The top of an air conditioner's case has to join two side walls, 444 mm apart inside, whose front and rear lips leave 416 mm between them. From mid-width and the front sealing plane, the mounting flange is screwed on at x ±55 and ±165, y 22 mm, with 21 N a screw; an inner partition's tab lies underneath at y 98, with fixings at x 0 and ±150 and an earth bond at x 75; the side walls have holes at y 52 and 122, 11 mm below the top face. One screw each of the cover, at y 0, and of the back panel, at y 161.5, comes in at mid-width, 7.5 mm below that face. The case slides through a door cut-out with 2 mm to spare above it, and 2,000 panels are needed yearly.

Four folds turn a flat sheet into a lid that centres itself between the side walls: tabs at both ends drop inside them, and lips front and back fill the space between the walls' own lips. It rests on the partition's tab, and the rivet holes place it front to back.

The sheet is 1 mm galvanised steel DX51D, laser-cut, folded and powder coated. It is 444 mm wide and 161.5 mm deep. The lips are 15 mm high and 415 mm long, which leaves 0.5 mm at each end. The end tabs are 19 mm high and stop 3 mm short of front and back, so that their bends stay clear of those of the lips.

Seven rivet holes of 3.5 mm join side walls and partition. Rivet heads are 1.3 mm high and pass under the cut-out's edge. Where screws must come out again, six 5.4 mm holes take pressed-in M4 nuts, since a 1 mm sheet is too thin to tap. One pressed-in stud earths the panel to the partition, as the paint would insulate it.

The part in build123d (millimetres):

```python
"""Top panel, where it lies in the case: x = 0 is mid-width, y = 3 the front sealing plane, z = 766 the top face."""

import math
from build123d import *

T = 1  # panels; every inside bend radius is one thickness
T_HEAVY = 1.5  # base, flange angles, fan brackets
RELIEF = 1  # at the ends of bends
SEAM = 0.5  # between neighbouring edges
TAB = 19  # riveted or bolted flange, over the outside
TAB_HOLE = 11  # its holes, from the outside of the bend
CLINCH_M4 = 5.4
STUD_D = 4
RIVET_HOLE = 3.5
CASE_W, CASE_H = 446, 746
FLANGE = 20  # both legs of the mounting angles
SIDE = CASE_W / 2
INNER = SIDE - T
BOTTOM = FLANGE
TOP = BOTTOM + CASE_H
MID = (BOTTOM + TOP) / 2
FRONT = 3  # the case's front lips, behind the cover and its gasket
BACK = 164.5
LIP = 15
OPENING = SIDE - LIP
LIP_X = SIDE - LIP / 2
END_RIVETS_Y = (55, 125)
ANGLE_SCREW_Y = 25
ANGLE_SCREWS_Z = (-345, -115, 115, 345)
ANGLE_SCREWS_X = (-165, -55, 55, 165)
COVER_SCREWS_Z = [167.5 + 190 * k for k in range(4)]
COVER_SCREWS_X, COVER_SCREW_LOW = (-197.5, 0, 197.5), 34.5
WALL_Y = 90  # the partition's cabinet-side face
SHELF_Z = 243  # top of its shelf
SHELF_TAB_Y = (59, 86)
PARTITION_RIVETS_Z = (275, 425, 575, 725)
CROSS_RIVETS_X = (-150, 0, 150)
BULKHEAD_Y, BULKHEAD_TOP = 140, 262
BULKHEAD_RIVETS_Z = (60, 145, 230)
CHANNEL_RIVETS_Z = (255, 325, 400, 480, 545, 605, 685, 753)
BACK_SCREWS_Z = (285, 511, 737)
LEFT_BOND_Z, RIGHT_BOND_Z, BULKHEAD_BOND_Z, BASE_BOND_Y, TOP_BOND_X = 690, 350, 190, 90, 75  # studs that earth the riveted panels
INNER_FAN_AT = (-86.5, 644.5)
OUTER_FAN_AT = (85, 133)
RING_CIRCLE = 158
BRACKET_FOOT = 18
BRACKET_EDGE = 7.5
BRACKET_PITCH = 44
INNER_BRACKET_SPAN, OUTER_BRACKET_SPAN = 178, 208  # between the legs
TUBE_PITCH = 21
COIL_X, COIL_L = -153, 340
COIL_MID = COIL_X + COIL_L / 2
CONDENSER_Z = 430
CONDENSER_TUBES = 14
CONDENSER_H = CONDENSER_TUBES * TUBE_PITCH
EVAPORATOR_SCREWS_Z = (445, 461)
PLATE_EAR, PLATE_EDGE = 20, 8
LINE_D = 6.35
DISCHARGE_X = -211
DRIER_X = -190
DRIER_D = 20
BAND_T = 0.5
LINER_T = 1
DRIER_CLIP_Z = 350
RISER_CLIP_Z = 500
PIPE_BRACKET_PITCH = 22
BOX_X, BOX_W = 129.5, 121  # its side walls are the cheeks of the terminal recess
BOX_LEFT, BOX_RIGHT = BOX_X - BOX_W / 2, BOX_X + BOX_W / 2
BOX_SCREWS = [(49, 677), (49, 551), (201, 570)]
BOX_STUDS = [(83, 733), (176, 733), (121, 494), (155, 494)]
RECESS_DEPTH = 14
RECESS_SCREWS_Z = (551, 575)
AIR_PROBE_AT = (48, 640)
LEFT, RIGHT, FORE, AFT, DOWN, UP = (-1, 0, 0), (1, 0, 0), (0, -1, 0), (0, 1, 0), (0, 0, -1), (0, 0, 1)


def at(x, y, z, way=UP):
    """A place whose own z points that way."""
    return Location(Plane((x, y, z), x_dir=AFT if way[0] else RIGHT, z_dir=way))


def behind(places, stack):
    """The far side of a stack of sheets, facing away."""
    return [place * Pos(0, 0, -stack) * Rot(180, 0, 0) for place in places]


def corners(centre, wide, high):
    return [(centre[0] + i * wide / 2, centre[1] + k * high / 2) for i in (-1, 1) for k in (-1, 1)]


def on_circle(centre, d):
    """Four holes on a bolt circle, at 45 degrees."""
    return corners(centre, d / math.sqrt(2), d / math.sqrt(2))


def bracket_holes(centre, span):
    return corners(centre, span + 2 * (BRACKET_FOOT - BRACKET_EDGE), BRACKET_PITCH)


def on_sides(points):
    return [at(way[0] * SIDE, y, z, way) for way in (LEFT, RIGHT) for y, z in points]


PIPE_BRACKETS = [Pos(x + d / 2 + LINER_T + BAND_T, WALL_Y + T, z) for x, d, z in ((DRIER_X, DRIER_D, DRIER_CLIP_Z), (DISCHARGE_X, LINE_D, RISER_CLIP_Z))]
PIPE_BRACKET_HOLES = [at(TAB_HOLE, -T, side * PIPE_BRACKET_PITCH / 2, AFT) for side in (-1, 1)]
SCREWS = {
    "cover left": [at(-LIP_X, 0, z, FORE) for z in COVER_SCREWS_Z],
    "cover right": [at(LIP_X, 0, z, FORE) for z in COVER_SCREWS_Z],
    "cover top": [at(0, 0, TOP - LIP / 2, FORE)],
    "cover base": [at(x, 0, COVER_SCREW_LOW, FORE) for x in COVER_SCREWS_X],
    "cover box": [at(x, 0, z, FORE) for x, z in BOX_SCREWS],
    "cover ring": [at(x, 0, z, FORE) for x, z in on_circle(INNER_FAN_AT, RING_CIRCLE)],
    "angle left": [at(-SIDE - T_HEAVY, ANGLE_SCREW_Y, MID + z, LEFT) for z in ANGLE_SCREWS_Z],
    "angle right": [at(SIDE + T_HEAVY, ANGLE_SCREW_Y, MID + z, RIGHT) for z in ANGLE_SCREWS_Z],
    "angle top": [at(x, ANGLE_SCREW_Y, TOP + T_HEAVY) for x in ANGLE_SCREWS_X],
    "angle base": [at(x, ANGLE_SCREW_Y, BOTTOM - T_HEAVY, DOWN) for x in ANGLE_SCREWS_X],
    "back left": [at(-LIP_X, BACK + T, z, AFT) for z in BACK_SCREWS_Z],
    "back right": [at(LIP_X, BACK + T, z, AFT) for z in BACK_SCREWS_Z],
    "back top": [at(0, BACK + T, TOP - LIP / 2, AFT)],
    "back bulkhead": [at(0, BACK + T, BULKHEAD_TOP + LIP / 2, AFT)],
    "evaporator": [at(x, WALL_Y - T, z, FORE) for x in (COIL_X - T + TAB_HOLE, COIL_X + COIL_L + T - TAB_HOLE) for z in EVAPORATOR_SCREWS_Z],
    "recess": [at(x, RECESS_DEPTH + TAB_HOLE, z, way) for x, way in ((BOX_LEFT - T, LEFT), (BOX_RIGHT + T, RIGHT)) for z in RECESS_SCREWS_Z],
}


def frame_nuts(word, t):
    return behind(SCREWS["cover " + word], FRONT + t) + behind(SCREWS["angle " + word], T_HEAVY + t) + behind(SCREWS.get("back " + word, []), T + t)


CLINCH_NUTS = {
    "Left side": frame_nuts("left", T),
    "Right side": frame_nuts("right", T),
    "Top panel": frame_nuts("top", T),
    "Base pan": frame_nuts("base", T_HEAVY),
    "Fan bulkhead": behind(SCREWS["back bulkhead"], 2 * T),
    "Partition": behind(SCREWS["evaporator"], 2 * T),
    "Electrical box": behind(SCREWS["cover box"], 2 * T),
    "Terminal panel": behind(SCREWS["recess"], 2 * T),
}
CONDENSER_STUDS = corners((COIL_MID, CONDENSER_Z + CONDENSER_H / 2), COIL_L + 2 * TAB_HOLE, CONDENSER_H + 2 * (PLATE_EAR - PLATE_EDGE))
INNER_BRACKET_STUDS, OUTER_BRACKET_STUDS = bracket_holes(INNER_FAN_AT, INNER_BRACKET_SPAN), bracket_holes(OUTER_FAN_AT, OUTER_BRACKET_SPAN)
OUTER_RING_STUDS = on_circle(OUTER_FAN_AT, RING_CIRCLE)
PIPE_BRACKET_STUDS = [bracket * hole for bracket in PIPE_BRACKETS for hole in PIPE_BRACKET_HOLES]
BONDS = {
    "partition left": at(-SIDE, WALL_Y + TAB_HOLE, LEFT_BOND_Z, RIGHT),
    "partition right": at(SIDE, WALL_Y + TAB_HOLE, RIGHT_BOND_Z, LEFT),
    "partition top": at(TOP_BOND_X, WALL_Y + TAB_HOLE, TOP, DOWN),
    "bulkhead": at(SIDE, BULKHEAD_Y + TAB_HOLE, BULKHEAD_BOND_Z, LEFT),
    "base": at(SIDE, BASE_BOND_Y, BOTTOM + TAB_HOLE, LEFT),
}
STUDS = {
    "Partition": [at(x, WALL_Y + T, z, FORE) for x, z in INNER_BRACKET_STUDS + BOX_STUDS + [AIR_PROBE_AT]] + [at(x, WALL_Y, z, AFT) for x, z in CONDENSER_STUDS] + PIPE_BRACKET_STUDS,
    "Fan bulkhead": [at(x, BULKHEAD_Y + T, z, FORE) for x, z in OUTER_RING_STUDS + OUTER_BRACKET_STUDS],
    "Left side": [BONDS["partition left"]],
    "Right side": [BONDS[tab] for tab in ("partition right", "bulkhead", "base")],
    "Top panel": [BONDS["partition top"]],
}
RIVETS = {
    "top": on_sides([(y, TOP - TAB_HOLE) for y in END_RIVETS_Y]) + [at(x, WALL_Y + TAB_HOLE, TOP) for x in CROSS_RIVETS_X],
    "partition": on_sides([(WALL_Y + TAB_HOLE, z) for z in PARTITION_RIVETS_Z] + [(sum(SHELF_TAB_Y) / 2, SHELF_Z - TAB_HOLE)]),
    "bulkhead": on_sides([(BULKHEAD_Y + TAB_HOLE, z) for z in BULKHEAD_RIVETS_Z]),
    "channel": [at(COIL_MID, WALL_Y, z, FORE) for z in CHANNEL_RIVETS_Z],
}


def fold(plane, points, length, t=T):
    """A strip folded along these corners of one of its faces, with the metal on the left, length wide about the plane."""
    path = [Vector(*p) for p in points]
    ways = [(b - a).normalized() for a, b in zip(path, path[1:])]
    lefts = [Vector(-way.Y, way.X) for way in ways]
    other = [p + (a + b) * (t / (1 + a.dot(b))) for p, a, b in zip(path, lefts[:1] + lefts, lefts + lefts[-1:])]
    with BuildSketch(plane, mode=Mode.PRIVATE) as section:
        Polygon(*path, *other[::-1], align=None)
        for k in range(1, len(path) - 1):
            inside, outside = (other[k], path[k]) if ways[k - 1].cross(ways[k]).Z > 0 else (path[k], other[k])
            fillet(section.vertices().sort_by_distance(inside)[0], t)
            fillet(section.vertices().sort_by_distance(outside)[0], 2 * t)
    extrude(section.sketch, amount=length / 2, both=True)


def pierce(places, d, reach=5):
    with Locations(*places):
        Cylinder(d / 2, 2 * reach, mode=Mode.SUBTRACT)


def case_end(z, rise, front_lip, t):
    """Top or base: lips between those of the sides, and end tabs inside the side walls."""
    lips = [(FRONT, z + rise * front_lip), (FRONT, z), (BACK, z), (BACK, z + rise * LIP)]
    tabs = [(-INNER, z + rise * TAB), (-INNER, z), (INNER, z), (INNER, z + rise * TAB)]
    fold(Plane.YZ, lips[::rise], 2 * (OPENING - SEAM), t)
    fold(Plane.XZ.offset(-(FRONT + BACK) / 2), tabs[::rise], BACK - FRONT - 4 * t - 2 * RELIEF, t)


with BuildPart() as top:
    case_end(TOP, -1, LIP, T)
    pierce(CLINCH_NUTS["Top panel"], CLINCH_M4)
    pierce(STUDS["Top panel"], STUD_D)
    pierce(RIVETS["top"], RIVET_HOLE)

result = top.part
```
